Two upright steel bulkheads, 10 mm thick, carry the sweeper's front wishbones. Only the front one is braced to the chassis against braking. Design the piece that ties their lower edges together, so that the brace serves both.

Datum: front axle plane x = 0, positive to the rear, vehicle centreline y = 0, heights from the road.
- Bulkhead inner faces: x = ±78.8. Their lower edges are at 171 and run to y = ±254.
- Wishbone eyes, 34 across, turn at y = ±195, height 201. Stay below 182 there, and no lower than 165 anywhere.
- Two M8 cap screws, heads 13 across, sit high above at x = 50, y = ±70. A long driver must reach them straight from below.

Braking pushes on the lower pivots with up to 20 kN in all, fore or aft. Stones, water and salt from the road. 120 a year.

The job is a short tie that also works as a strut, so a flat plate welded between the bulkheads is enough. I cut it by laser from 6 mm S355, 157.6 mm long to fit between the inner faces and 390 mm wide. That width puts its side edges right under the wishbone pivots, where the force comes in.

Flush with the bulkheads' lower edges, the plate lies from 171 to 177 mm above the road and clears the eyes' undersides by 7 mm.

Two 30 mm holes let a driver up to the cap screws, with room around a 13 mm head. Even if the plate carried all 20 kN, the section through the holes is (390 − 60) × 6 = 1,980 mm², or 10 MPa. The thickness is there for sound welds to 10 mm plate and for stones, not for stress. It is coated with the welded frame.

The part in build123d (millimetres):

```python
"""Belly plate. x and y are the brief's; z = 0 is the middle of its thickness, 174 above the road."""

from functools import cache
from build123d import *

FRONT_AXLE = 25
DOWN = (Align.CENTER, Align.CENTER, Align.MAX)
STEEL = "structural steel S355"
BLACK = "#161617 paint"
PIECES = {}


def listed(entry, name=None):
    """Enters the piece that a function builds in the list of pieces, under the function's name."""
    def enter(make):
        make = cache(make)
        make.piece = name or make.__name__[5:].replace("_", " ").capitalize()
        PIECES[make.piece] = entry if "bought" in entry else {"folder": make.__name__[5:], **entry}
        return make
    return enter


def made(material=STEEL, finish=BLACK, **more):
    return listed({"material": material, "finish": finish, **more})


def grid(us, vs):
    return [(u, v) for u in us for v in vs]


def panel(u0, v0, u1, v1, radius=0):
    with BuildSketch() as sketch, Locations(((u0 + u1) / 2, (v0 + v1) / 2)):
        Rectangle(u1 - u0, v1 - v0)
        if radius:
            fillet(sketch.vertices(), radius)
    return sketch.sketch


def holes(diameter, spots, on=Plane.XY, depth=None):
    """Holes square to a plane: through all, or this deep below it."""
    with Locations(*[on.location * Pos(*spot) for spot in spots]):
        Cylinder(diameter / 2, depth or 4000, align=DOWN if depth else Align.CENTER, mode=Mode.SUBTRACT)


def flat(sketch, thickness, *drilled, on=Plane.XY):
    """A laser-cut plate, centred on its plane, with holes (diameter, spots)."""
    with BuildPart() as plate:
        extrude(on * sketch, thickness / 2, both=True)
        for diameter, spots in drilled:
            holes(diameter, spots, on)
    return plate.part


PACK_X, PACK_BOLTS = 130, grid((-55, 55), (-70, 70))  # hydraulic pack
KING_BUSH = (20, 23, 21.5, 30, 1.5)
EYE_L = 44
BUSH_L = EYE_L + 2 * KING_BUSH[4]
FORK = BUSH_L + 0.6
WISHBONE_IN = 195
WISHBONE_EYE_X = 55
BULKHEAD_X = WISHBONE_EYE_X + FORK / 2
GUSSET_T = 6


@made()
def make_belly_plate():
    return flat(panel(-BULKHEAD_X, -WISHBONE_IN, BULKHEAD_X, WISHBONE_IN), GUSSET_T, (30, [(PACK_X + u - FRONT_AXLE, v) for u, v in PACK_BOLTS[:2]]))  # a driver reaches the pack's screws


result = make_belly_plate()
```
